Under the tail of a foam toy aircraft hangs a small water tank that makes mist. It must unclip by hand for service, and this piece holds it.

Datum: the tank's axis, lengthwise from its front lug.
- The tank is a rigid cylinder of 16 mm diameter.
- Two lugs stand on its top, at 0 and 16 mm. Each is 2 mm wide and 1.5 mm long, and reaches 9.25 mm from the axis.
- Above is the foam of the tail, which can carry only spread loads. It has a round bed for this piece, 9.32 mm in radius about the axis and open downward.
- The tank goes in upward. Below is free air, but for the tank's filler at 14.5 mm, 6.8 mm wide, and a boss for its plug's strap at 3.5 mm, 3.8 mm wide. Both reach 9.2 mm down from the axis and must stay free.
- The tank with its fittings and water weighs 9 g. It must not turn, slide or rattle under the rotors' vibration.
- It gets wet.
- 100,000 a year.

The weight is nothing, 0.09 N; what matters is no rattle and an easy snap. I choose an open ring in ABS, which isn't harmed by water, and mould it along the tank's axis so that no slide is needed.

The ring is 16 mm long with a wall of 1.3 to 1.4 mm. Its bore is 15.7 mm at the middle, 0.3 mm under the tank's size, so it always grips. It wraps about 245°, which leaves a mouth 13.2 mm wide: each jaw gives way by 1.4 mm as the tank passes. The jaws' ends flare outward to guide it in. The filler stands in the mouth with at least 3.2 mm free on each side, and the narrower boss with more. I estimate that it lets go at about 9 N, a hundred times the weight and still a child's pull; that is to be tested.

A notch in the top of each end takes half of a lug with 0.1 mm of play. Together they stop the tank from turning and from sliding either way. The long round back gives the glue a wide area on the foam.

The model, in FreeCAD:

```python
"""Tank clip. z runs aft along the tank's axis, with the front lug at z = 8 and the rear one at z = 24; x points up."""

import math
import FreeCAD as App
import Part
from FreeCAD import Vector

WALL = 0.95
TANK_R = 8
NOZZLE_R = 10.3
CLIP_Z, CLIP_WALL, CLIP_MOUTH, CLIP_LUG, CLIP_PRELOAD = (8, 24), 1.2, 13.2, (2, 1.5), 0.15


def clip_lugs(play=0):
    width, length = CLIP_LUG
    return [Part.makeBox(NOZZLE_R - WALL - TANK_R + 0.4 + 10 * play, width + 2 * play, length + 2 * play, Vector(TANK_R - 0.5, -width / 2 - play, z - length / 2 - play)) for z in CLIP_Z]


middle, half = sum(CLIP_Z) / 2, (CLIP_Z[1] - CLIP_Z[0]) / 2
bore, back = TANK_R - CLIP_PRELOAD, TANK_R + CLIP_WALL  # it is drawn as moulded, smaller than the tank that it grips
reach = math.sqrt(bore ** 2 - (CLIP_MOUTH / 2) ** 2)

# The profile is drawn on the mouth's side, so that the mouth takes the seam away
points = [(bore + 0.08, middle - half), (bore, middle), (bore + 0.08, middle + half), (back, middle + half), (back + 0.08, middle), (back, middle - half)]
profile = Part.makePolygon([Vector(-r, 0, z) for r, z in points + points[:1]])
clip = Part.Face(profile).revolve(Vector(0, 0, 0), Vector(0, 0, 1), 360)

# Each side of the mouth slants outwards, and opens by 0.6 degrees from the middle to both ends
slant = Vector(-2, 1.4, 0)
x, y = -reach - slant.x, CLIP_MOUTH / 2 - slant.y
z0, z1 = middle - half - 1, middle + half + 1
flare = (half + 1) * math.tan(math.radians(0.6)) * slant.Length / abs(slant.x)
side = Part.Face(Part.makePolygon([
    Vector(x, -6, z0),
    Vector(x, -6, z1),
    Vector(x, y + flare, z1),
    Vector(x, y, middle),
    Vector(x, y + flare, z0),
    Vector(x, -6, z0),
]))
mouth = side.extrude(slant * 4)
clip = clip.cut(mouth).cut(mouth.mirror(Vector(0, 0, 0), Vector(0, 1, 0)))

for lug in clip_lugs(0.1):
    clip = clip.cut(lug)

result = clip
Part.show(result)
```
